Two LC duplex plugs meet in a beige, V-0 adapter made of two halves, and this is the front one, 96,000 a year, for -10 to +60 °C. From the joint plane and the adapter's centre, with +y towards the latches, the fibres lie at x = ±3.125, y = -1.4 mm, in ports to IEC 61754-20 (4.69 mm square, catch 9.9 to 10.0 mm out, plug nose bore 3.1 mm, ferrule 1.249 mm), and half of each loose split sleeve, 1.5 mm outside and 6.8 mm long, sits in this half. The rear half has a 1.5 mm flange with 1.55 mm holes at x = ±8.2, y = 2.9 and a groove 0.6 mm wide and 0.4 mm deep along a 12.4 x 7.6 mm rectangle; M2 screws with 3.5 mm heads at x = ±9 clamp both halves to a panel, and a cord may pull with 40 N.

Glass-filled PBT, V-0, is injection moulded in beige, with one slide for the four latch windows. Their outer ends, 9.9 mm from the joint, are the catch shoulders: 40 N over two, each about 1.0 x 1.0 mm, is 20 MPa in shear.

Each sleeve sits in a tube of 2.97 mm, which enters the plug's nose. The 1.6 mm pocket leaves 0.1 mm for the sleeve to follow the ferrules, and a 1.35 mm lip keeps it in while passing the ferrule. A 0.4 mm funnel catches a leaning sleeve as the halves close.

The port walls are drafted 0.5°, but narrow lands and the rails beside the keyway stay level, so the port is 4.69 mm up to 1.9 mm from the mouth, where the centre wall ends.

Two 1.5 mm pins, both on the latch side, align the halves and allow only one way round. A tongue 0.4 mm wide at its tip and 0.8 mm at its root enters the groove and melts into it under ultrasound. The 22 mm flange lies under the screw heads, so a pull bypasses the weld.

The part in FreeCAD (millimetres):

```python
"""Adapter front half."""

import math

import FreeCAD as App
import Part
from FreeCAD import Vector

BODY_W, BODY_H, BODY_R, HALF_L, DRAFT = 12.9, 9.4, 0.4, 14.6, 0.5
SETBACK = 1.9  # of the latch wall behind the mouth
FLANGE_L, FLANGE_T, FLANGE_R = 22, 1.5, 1.5
SCREW_PITCH, SCREW_HOLE = 18, 2.3  # SC simplex flange
PORT, PORT_PITCH, PORT_Y = 4.69, 6.25, -1.4  # IEC 61754-20 LC duplex
LAND = 0.5
RAIL_GAP, EAR_FROM, EAR_TO, KEY_W, KEY_TO = 3.5, 3, 3.8, 2.6, 5.15  # keyway, heights from the fibre; lowered to leave a wall above it
CATCH, LATCH_L, LATCH_W = 9.9, 3, 1.2  # windows for the ears of the plug's latch
YOKE_W, YOKE_DROP = 1.8, 0.15  # notch under the centre wall, so that no ledge stops a duplex plug
FLOOR = 0.9  # a plug goes 0.4 past its catch, so that the latch springs up
RAMP_L, RAMP_H = 1.8, 0.9  # lead-in under the shoulders
TUBE_D, TUBE_END, TUBE_CHAMFER = 2.97, 4, 0.1  # sleeve holder, at the standard's largest; enters the LC plug's 3.1 nose bore
POCKET_D, POCKET_L, LIP_D, LIP_CHAMFER = 1.6, 3.5, 1.35, 0.2  # the sleeve floats in the cored pocket, behind the lip
POCKET_LEAD = 0.4  # funnel that catches a leaning sleeve as the halves close
SEAM_X, SEAM_Y, SEAM_R, SEAM_W, SEAM_H = 12.4, 7.6, 1, 0.6, 0.4  # groove for the weld round both sleeves
SEAM_SHEAR = 0.2  # the tongue enters the groove at its tip and is this much wider at its root, which melts
PIN_X = 16.4
PIN_Y = 2.9
PIN_D = 1.5
PIN_L = 1.3
PIN_LEAD = 0.3
PORTS = [(side * PORT_PITCH / 2, PORT_Y) for side in (-1, 1)]
PINS = [(side * PIN_X / 2, PIN_Y) for side in (-1, 1)]


def rounded_rect(width, height, radius, z=0):
    """A centred rectangle with round corners."""
    x, y = width / 2 - radius, height / 2 - radius
    arcs = [
        Part.makeCircle(radius, Vector(cx, cy, z), Vector(0, 0, 1), start, start + 90)
        for cx, cy, start in ((x, y, 0), (-x, y, 90), (-x, -y, 180), (x, -y, 270))
    ]
    edges = []
    for arc, following in zip(arcs, arcs[1:] + arcs[:1]):
        edges += [arc, Part.makeLine(arc.Vertexes[-1].Point, following.Vertexes[0].Point)]
    return Part.Wire(edges)


def drafted_block(width, height, radius, length):
    """A block with round corners that narrows with the draft from the joint face."""
    inset = length * math.tan(math.radians(DRAFT))
    root = rounded_rect(width, height, radius)
    tip = rounded_rect(width - 2 * inset, height - 2 * inset, radius - inset, length)
    return Part.makeLoft([root, tip], True, True)


def polygon_face(points):
    """The face inside a closed outline."""
    return Part.Face(Part.makePolygon(points + points[:1]))


def chamfered_post(diameter, length, chamfer, direction):
    """A round post on the joint face with a chamfered tip."""
    radius = diameter / 2
    shaft = Part.makeCylinder(radius, length - chamfer, Vector(0, 0, 0), direction)
    tip = Part.makeCone(radius, radius - chamfer, chamfer, direction * (length - chamfer), direction)
    return shaft.fuse(tip)


def drafted_slot(width, side_profile):
    """A slot with the given side view, whose width grows with the draft from floor to mouth."""
    spread = (HALF_L - FLOOR) * math.tan(math.radians(DRAFT))
    front = polygon_face([
        Vector(-width / 2, -BODY_H, FLOOR),
        Vector(width / 2, -BODY_H, FLOOR),
        Vector(width / 2 + spread, -BODY_H, HALF_L),
        Vector(-width / 2 - spread, -BODY_H, HALF_L),
    ]).extrude(Vector(0, 2 * BODY_H, 0))
    side = polygon_face([Vector(-PORT, y, z) for y, z in side_profile]).extrude(Vector(2 * PORT, 0, 0))
    return front.common(side)


def lc_port():
    """The room for one LC plug: a square for its frame and a keyway for its latch."""
    slope = math.tan(math.radians(DRAFT))
    spread = (HALF_L - FLOOR) * slope
    ramp_slope = RAMP_H / RAMP_L

    # the ramp's two ends, where it meets the drafted walls
    ramp = []
    for y, z in ((EAR_TO, HALF_L - SETBACK - RAMP_L), (EAR_TO + RAMP_H, HALF_L - SETBACK)):
        rise = slope * (z - FLOOR) / (ramp_slope - slope)
        ramp.append((y + rise * ramp_slope, z + rise))

    # the rails stay level
    frame = drafted_slot(
        PORT,
        [(-PORT / 2, FLOOR), (PORT / 2, FLOOR), (PORT / 2, HALF_L), (-PORT / 2 - spread, HALF_L)],
    )
    gap_to = (EAR_FROM + EAR_TO) / 2  # inside the room for the ears
    rail_gap = drafted_slot(RAIL_GAP, [(0, FLOOR), (gap_to, FLOOR), (gap_to, HALF_L), (0, HALF_L)])
    ears = drafted_slot(
        PORT,
        [(EAR_FROM, FLOOR), (EAR_TO, FLOOR)]
        + ramp
        + [(EAR_TO + RAMP_H + spread, HALF_L), (EAR_FROM - spread, HALF_L)],
    )
    key = drafted_slot(KEY_W, [(0, FLOOR), (KEY_TO, FLOOR), (KEY_TO + spread, HALF_L), (0, HALF_L)])

    # lands on the other three walls
    reach = (PORT + LAND) / 2
    lands = [
        Part.makeBox(LAND, LAND, HALF_L, Vector(x - LAND / 2, y - LAND / 2, 0))
        for x, y in ((-reach, 0), (0, -reach), (reach, 0))
    ]
    return frame.fuse(rail_gap).fuse(ears).fuse(key).removeSplitter().cut(lands)


def sleeve_pocket():
    """Funnel, pocket and lip, as one stepped core pin forms them from the joint face, and the lip's chamfer."""
    pocket, lip, land_end = POCKET_D / 2, LIP_D / 2, TUBE_END - LIP_CHAMFER
    profile = polygon_face([
        Vector(0, 0, 0),
        Vector(pocket + POCKET_LEAD, 0, 0),
        Vector(pocket, 0, POCKET_LEAD),
        Vector(pocket, 0, POCKET_L),
        Vector(lip, 0, POCKET_L),
        Vector(lip, 0, land_end),
        Vector(lip + LIP_CHAMFER, 0, TUBE_END),
        Vector(0, 0, TUBE_END),
    ])
    return profile.revolve(Vector(0, 0, 0), Vector(0, 0, 1), 360)


def weld_seam(shear=0):
    """The groove round both sleeves, or with `shear` the wedge-shaped tongue that melts into it and fills it."""
    solids = []
    for side in (1, -1):
        root, tip = [
            rounded_rect(SEAM_X + side * width, SEAM_Y + side * width, SEAM_R + side * width / 2, z)
            for width, z in ((SEAM_W + shear, 0), (SEAM_W - shear, SEAM_H))
        ]
        solids.append(Part.makeLoft([root, tip], True, True))
    outer, inner = solids
    return outer.cut(inner)


def latch_windows():
    """Four openings in the latch wall; their outer ends are the catch shoulders."""
    return [
        Part.makeBox(
            LATCH_W,
            BODY_H / 2,
            LATCH_L,
            Vector(x + side * (KEY_W + LATCH_W) / 2 - LATCH_W / 2, PORT_Y + EAR_TO, CATCH - LATCH_L),
        )
        for x, _ in PORTS
        for side in (-1, 1)
    ]


def adapter_half():
    """What both halves share: flange, body, two keyed ports and the sleeve holders."""
    flange = drafted_block(FLANGE_L, BODY_H, FLANGE_R, FLANGE_T)
    body = drafted_block(BODY_W, BODY_H, BODY_R, HALF_L)
    screw_holes = [
        Part.makeCylinder(SCREW_HOLE / 2, HALF_L, Vector(side * SCREW_PITCH / 2, 0, 0))
        for side in (-1, 1)
    ]
    half = flange.fuse(body).removeSplitter().cut(screw_holes)

    port = lc_port()
    for x, y in PORTS:
        half = half.cut(port.translated(Vector(x, y, 0)))

    # the mouth slopes back to the latch wall
    mouth = polygon_face([
        Vector(-BODY_W / 2, PORT_Y + y, HALF_L + z)
        for y, z in ((PORT / 2, 0), (KEY_TO, -SETBACK), (BODY_H, -SETBACK), (BODY_H, 0))
    ]).extrude(Vector(BODY_W, 0, 0))
    # room for a duplex plug's yoke
    yoke = Part.makeBox(
        PORT_PITCH, BODY_H, SETBACK, Vector(-PORT_PITCH / 2, PORT_Y, HALF_L - SETBACK)
    )
    notch_h = PORT + 2 * YOKE_DROP
    notch = Part.makeBox(
        YOKE_W, notch_h, SETBACK, Vector(-YOKE_W / 2, PORT_Y - notch_h / 2, HALF_L - SETBACK)
    )
    half = half.cut(mouth).cut(yoke).cut(notch).cut(latch_windows()).removeSplitter()

    tube = chamfered_post(TUBE_D, TUBE_END, TUBE_CHAMFER, Vector(0, 0, 1))
    pocket = sleeve_pocket()
    for x, y in PORTS:
        half = half.fuse(tube.translated(Vector(x, y, 0))).cut(pocket.translated(Vector(x, y, 0)))
    return half.removeSplitter()


pin = chamfered_post(PIN_D, PIN_L, PIN_LEAD, Vector(0, 0, -1))

half = adapter_half()
for x, y in PINS:
    half = half.fuse(pin.translated(Vector(x, y, 0)))

tongue = weld_seam(SEAM_SHEAR).rotated(Vector(0, 0, 0), Vector(0, 1, 0), 180)
result = half.fuse(tongue).removeSplitter()
Part.show(result)
```
